In the 48 V supply of a battery-driven robot, the main fuse, the contactor and the distribution block stand side by side. I want one conductor that joins fuse to contactor and, used again, contactor to block: two per robot, 400 a year.

In both places it spans two level M6 terminals, 50 mm between axes, each with a 14 mm round face. Insulating barriers rise 9 mm above these faces and come as near as 11.5 mm to a terminal's axis, either beside the conductor or beyond its end. The fuse is 80 A. At one terminal a cable lug is clamped on top under the same screw. The air is dry but dusty, and the joints should stay good for years without retightening.

Because the terminals are level, a flat bar does the job, with no bend and no cable to crimp. Copper 14 mm wide and 3 mm thick has 42 mm² of section, so 80 A is 1.9 A/mm². Over 50 mm the resistance is about 0.02 milliohm, which makes only 0.13 W of heat.

The width matches the 14 mm terminal faces, so the whole face conducts. The ends reach 8 mm past the hole centres, 3.5 mm short of the nearest barrier. The holes are 6.6 mm for M6, enough to take up the scatter of three separately mounted units. The bar is laser cut and tumbled, since a burr would hold the joint open, then tinned, because bare copper tarnishes and the joint's resistance would creep up. It is symmetrical and can't be fitted the wrong way round.

CAD program (CadQuery, mm):

```python
"""Power link."""

import cadquery as cq

CLEAR = {3: 3.4, 4: 4.5, 5: 5.5, 6: 6.6, 8: 9.0}
LINK_PITCH = 50
LINK_W = 14
LINK_T = 3

LINK_HOLES = [(0, 0), (LINK_PITCH, 0)]

link = (
    cq.Workplane("XY")
    .center(LINK_PITCH / 2, 0)
    .rect(LINK_PITCH + 16, LINK_W)
    .extrude(LINK_T)
    .edges("|Z")
    .fillet(3)
)
holes = cq.Workplane("XY").pushPoints(LINK_HOLES).circle(CLEAR[6] / 2).extrude(LINK_T)

result = link.cut(holes)
```
